A small toy motor turns at 9,000 rpm under load and 13,000 without, gives at most 1.05 mN m, and needs its first gear on a 2 mm shaft with a knurled end. Measured from the motor's front face, its bearing boss reaches 1.6 mm, the mating gear occupies 3.0 to 5.0 mm, the shaft ends at 9.0 mm and a housing wall stands at 10.3 mm; the mate has 38 teeth of module 0.5 with a profile shift of -0.3, 12.05 mm from the shaft, and must turn 3.8 times slower. It should run quietly in a child's room, and 100,000 are needed a year.

The ratio asks for ten teeth. At that count standard teeth are undercut, so I shift the profile by +0.3. The mate's -0.3 cancels it in the centre distance, and the root circle grows to 4.05 mm, which leaves about 1.05 mm of acetal round the bore.

Strength isn't the issue: 1.05 / 2.5 = 0.42 N at the teeth. Acetal is chosen for quiet running and low wear, and moulding gives teeth and bore in one shot.

The bore is 1.94 mm, a light press on the shaft, and the knurl carries the torque. It is blind and 6.1 mm deep. The assembler presses until the shaft's end meets the floor, and the pinion then starts 2.9 mm from the motor, clear of the boss and just ahead of the mate. No gauge is needed. The teeth are 4.5 mm long, and a plain 4 mm hub brings the length to 7 mm, 0.4 short of the wall. A 0.3 mm lead-in guides the shaft.

The model, in CadQuery:

```python
"""Pinion. It is pressed on until the shaft's end meets the floor of its bore.

Drawn with its motor end on z = 0, which stands 2.9 mm from the motor's front face; z points away from the motor.
CASE_ROOM, FIRST_Z, PINION_Z and MOTOR_Z are heights from the housing's seam, 6.5 mm in front of that face."""

import math
import cadquery as cq


def polar(r, angle):
    return r * math.cos(math.radians(angle)), r * math.sin(math.radians(angle))


LEAD = 0.3
DC_MOTOR_SHAFT_L = 9  # shaft's end from the front
MODULE = 0.5
PINION_TEETH = 10
SHIFT = 0.3
PIN_D = 2
PINION_W = 4.5
PINION_HUB = 4
PRESS_D = PIN_D - 0.06
CASE_ROOM = 3.8
FIRST_Z = 0.3 - CASE_ROOM
PINION_Z = FIRST_Z - 0.1
MOTOR_Z = -6.5


def bore(d, depth, lead=LEAD):
    """A hole up from z = 0, with a lead-in at its start."""
    return (
        cq.Workplane("XZ")
        .polyline([(0, -0.1), (d / 2 + lead + 0.1, -0.1), (d / 2, lead), (d / 2, depth), (0, depth)])
        .close()
        .revolve(360, (0, 0), (0, 1))
    )


def gear_outline(teeth, shift):
    """Involute teeth of 20 degrees; one tooth points along +x."""
    pitch, pressure = MODULE * teeth / 2, math.radians(20)
    base = pitch * math.cos(pressure)
    root = pitch + MODULE * (shift - 1.25)
    tip = pitch + MODULE * (shift + (0.9 if shift > 0 else 1))

    def involute(angle):
        return math.tan(angle) - angle

    def half(r):
        return math.degrees(
            (math.pi / 2 + 2 * shift * math.tan(pressure) - 0.06) / teeth
            + involute(pressure)
            - involute(math.acos(min(base / r, 1)))
        )

    start = max(base, root)
    outline = cq.Workplane("XY").moveTo(*polar(start, -half(start)))
    for k in range(teeth):
        middle, following = 360 * k / teeth, 360 * (k + 1) / teeth
        up, down = (
            [polar(r, middle + s * half(r)) for r in (start, (start + tip) / 2, tip)]
            for s in (-1, 1)
        )
        outline = outline.threePointArc(up[1], up[2]).lineTo(*down[2]).threePointArc(down[1], down[0])
        if base > root:
            outline = outline.lineTo(*polar(root, middle + half(start))).lineTo(*polar(root, following - half(start)))
        if k < teeth - 1:
            outline = outline.lineTo(*polar(start, following - half(start)))
    return outline.close()


def pinion_length():
    return CASE_ROOM - 0.4 - PINION_Z


hub = (
    cq.Workplane("XY", origin=(0, 0, PINION_W))
    .circle(PINION_HUB / 2)
    .extrude(pinion_length() - PINION_W)
)

result = (
    gear_outline(PINION_TEETH, SHIFT)
    .extrude(PINION_W)
    .union(hub)
    .cut(bore(PRESS_D, MOTOR_Z + DC_MOTOR_SHAFT_L - PINION_Z))
)
```
